- One of six blades of a centrifugal fan wheel, leaning back from its rotation: clockwise seen from the inlet, 2,000 rpm, day and night.
- It spans 70 mm between a back plate (z = 0) and a shroud. Radii are from the wheel's axis; angles run anticlockwise.
- Back plate: 4 mm rivets at 96.3 mm / 47.5°, 122.7 / 76.7° and 149.6 / 100°; locating pegs, 3.8 mm across, at 109.3 / 63.4° and 136.2 / 88.6°.
- Shroud: 4 mm rivets at 129.4 / 71.5°, 139.7 / 81° and 149.8 / 90°.
- The shroud curves up into a 220 mm neck on a 22 mm radius. Round the rivet at 129.4 mm, where the curve has begun, a flat seat 8.8 mm across is coined into it. The blade may reach into the neck but not touch it.
- The plates end at 159 mm radius; the motor's flange fills the middle to 70 mm. From 83.6 mm radius inward the back plate rises 5.3 mm as a dish, which the blade must clear.
- Fatigue decides: every start loads the blade fully.
- 120,000 a year.

At 2,000 rpm the blade's own weight is the main load. About 57 g at 118 mm radius pulls 295 N, or 49 N a rivet, so light sheet pays twice. The blade is pressed from 1.5 mm 5052-H32.

Its surface is part of a cone of 130.5 mm radius at the back plate, widening by 9° toward the shroud. Two ribs, 2 mm high, run along the blade and keep its curve from opening. They add little against bending outward between the plates. Where both plates hold it, the plain sheet is enough: at the tip its own pull of 0.025 N/mm² over the 70 mm span bends it to about 40 MPa, and 5052-H32 stands some 115 MPa in fatigue. The nose stands on the back plate alone, up to 80 mm high. As plain sheet, its pull of 0.016 N/mm² would bend it to about 133 MPa at the foot, so there it needs the ribs and the front flange's lip. How much they take off is not yet shown: a start-stop run of the first wheels must prove that the nose's foot doesn't crack. Both flanges turn to the convex side, so they form in the press's stroke without side tools.

The nose reaches into the neck, where a flat flange would hit the curved shroud. The front flange is therefore flat only under its rivets. It then rises at 19° and runs on as a narrowing lip, which supports the nose clear of the neck and leaves no notch where a crack could start. Holes of 4.2 mm take rivets and pegs. The tip is trimmed at 156.5 mm radius, inside the rim.

The part in CadQuery (millimetres):

```python
"""Blade. The origin lies on the cone's axis, level with the back plate, and X points to the middle rivet of the rear flange.
BLADE_PLACE carries the blade from here to the wheel's axis."""

from math import cos, radians, sin, tan
import cadquery as cq

DEPTH = 119.5
OUTLET = 70
BACK_Z = 18.7
BLADE_T, BLADE_BEND, BLADE_TIP_R = 1.52, 2.5, 156.5
CONE_AT, CONE_TURN, CONE_R, CONE_LEAN = (-60.5, 13.7), 50, 130.5, 9
LEADING_EDGE = [(-67, 0), (-72, 20), (-77.5, 48), (-75.5, 65), (-66, 75), (-51.5, 80.5), (-35, 83.5)]
TRAILING_EDGE = [(61, 82.5), (81, 0)]
FLANGE_EDGE, NOSE_ROOT, NOSE_RISE, NOSE_BEND = 6.5, -18, 19, 15
NOSE_LIP = [(155.2, -11), (153.5, -17.5, 5), (145, -23, 9), (141.3, -42, 10), (133, -58)]  # its free edge
RIBS = [[(-26, 24.5), (0, 20.5), (32.5, 19.5)], [(-24.5, 62), (0, 51), (27, 50)]]
RIB_R, RIB_H = 8, 2
REAR_ROW, REAR_RIVETS, PEGS = 138, (-25.5, 0, 25.5), (-12.5, 12.5)
FRONT_ROW, FRONT_RIVETS = 149, (-3, 6.5, 16)
RIVET_HOLE = 4.2


def polar(r, angle, z=0):
    return cq.Vector(r * cos(radians(angle)), r * sin(radians(angle)), z)


def outline(*corners):
    """A face through corners (u, v), or (u, v, radius) where they are rounded."""
    sketch = cq.Sketch().face(cq.Wire.makePolygon([cq.Vector(*c[:2]) for c in corners], close=True))
    for u, v, radius in (c for c in corners if len(c) == 3):
        sketch = sketch.reset().vertices(cq.selectors.NearestToPointSelector((u, v, 0))).fillet(radius)
    return sketch.reset()


def turned(*corners, start=0, span=360):
    """The outline through corners (r, z), revolved about Z."""
    body = cq.Workplane("XZ").placeSketch(outline(*corners)).revolve(span, (0, 0, 0), (0, 1, 0))
    return body.rotate((0, 0, 0), (0, 0, 1), start)


BLADE_PLACE = cq.Location((*CONE_AT, 0), (0, 0, 1), CONE_TURN)


def cone_r(height):
    return CONE_R + height * tan(radians(CONE_LEAN))


def rib(way, radius):
    """A bent rod with round ends through three (angle, height) of the blade, whose crown forms a rib."""
    arc = cq.Edge.makeThreePointArc(*[polar(cone_r(h) + BLADE_T + RIB_H - RIB_R, a, h + 1) for a, h in way])
    along = arc.tangentAt(0)
    plane = cq.Plane(origin=arc.startPoint(), xDir=along.cross(cq.Vector(0, 0, -1)), normal=along)
    rod = cq.Workplane(plane).circle(radius).sweep(arc)
    return rod.faces("%PLANE").edges().fillet(radius - 0.5)


def blade_channel(inset, reach):
    """What lies outside the blade's cone and between its flanges; the front one rises along the neck."""
    top, high = OUTLET - inset, DEPTH - BACK_Z
    channel = turned((cone_r(inset) + inset, inset, BLADE_BEND + BLADE_T - inset), (reach, inset), (reach, high),
                     (cone_r(high) + inset, high), start=-38, span=80)
    # flat under its rivets and straight along the press's stroke
    root = NOSE_ROOT - inset * tan(radians(NOSE_RISE / 2))
    side = outline((reach, -1), (reach, top), (root, top, NOSE_BEND + inset),
                   (-reach, top + (reach + root) * tan(radians(NOSE_RISE))), (-reach, -1))
    channel = channel.intersect(cq.Workplane("YZ").placeSketch(side).extrude(reach + 1))
    return (
        channel.faces("%CONE").edges()
        .filter(lambda e: top - 1 <= e.Center().z <= high)
        .fillet(BLADE_BEND + BLADE_T - inset)
    )


pierced = True

t, top, rear, front = BLADE_T, OUTLET, REAR_ROW + FLANGE_EDGE, FRONT_ROW + FLANGE_EDGE
blade = (
    blade_channel(0, front)
    .cut(blade_channel(t, front + 1))
    .cut(turned((rear, -1), (front + 1, -1), (front + 1, 2 * t), (rear, 2 * t), start=180))
)

# the front flange runs on as a lip that carries the nose clear of the neck
lip = outline((front + 5, 0), *NOSE_LIP, (front + 5, NOSE_LIP[-1][1]))
blade = blade.cut(cq.Workplane("XY", origin=(0, 0, top - 2 * t)).placeSketch(lip).extrude(top / 2))

for way in RIBS:
    inside = turned((0, 0), (CONE_R + t / 2, 0), (cone_r(top) + t / 2, top), (0, top), start=180)
    blade = blade.union(rib(way, RIB_R).cut(inside)).cut(rib(way, RIB_R - t))

blade = blade.intersect(
    cq.Workplane("YZ")
    .spline(LEADING_EDGE)
    .polyline(TRAILING_EDGE, includeCurrent=True)
    .close()
    .extrude(2 * CONE_R)
)

# trimmed to the rim
blade = blade.intersect(
    cq.Workplane(cq.Plane(BLADE_PLACE.inverse)).workplane(offset=-1).circle(BLADE_TIP_R).extrude(DEPTH + 1)
)

if pierced:
    for z, row, angles in [(0, REAR_ROW, REAR_RIVETS + PEGS), (top, FRONT_ROW, FRONT_RIVETS)]:
        blade = blade.cut(
            cq.Workplane("XY", origin=(0, 0, z))
            .pushPoints([polar(row, a) for a in angles])
            .circle(RIVET_HOLE / 2)
            .extrude(1.5 * t, both=True)
        )

result = blade
```
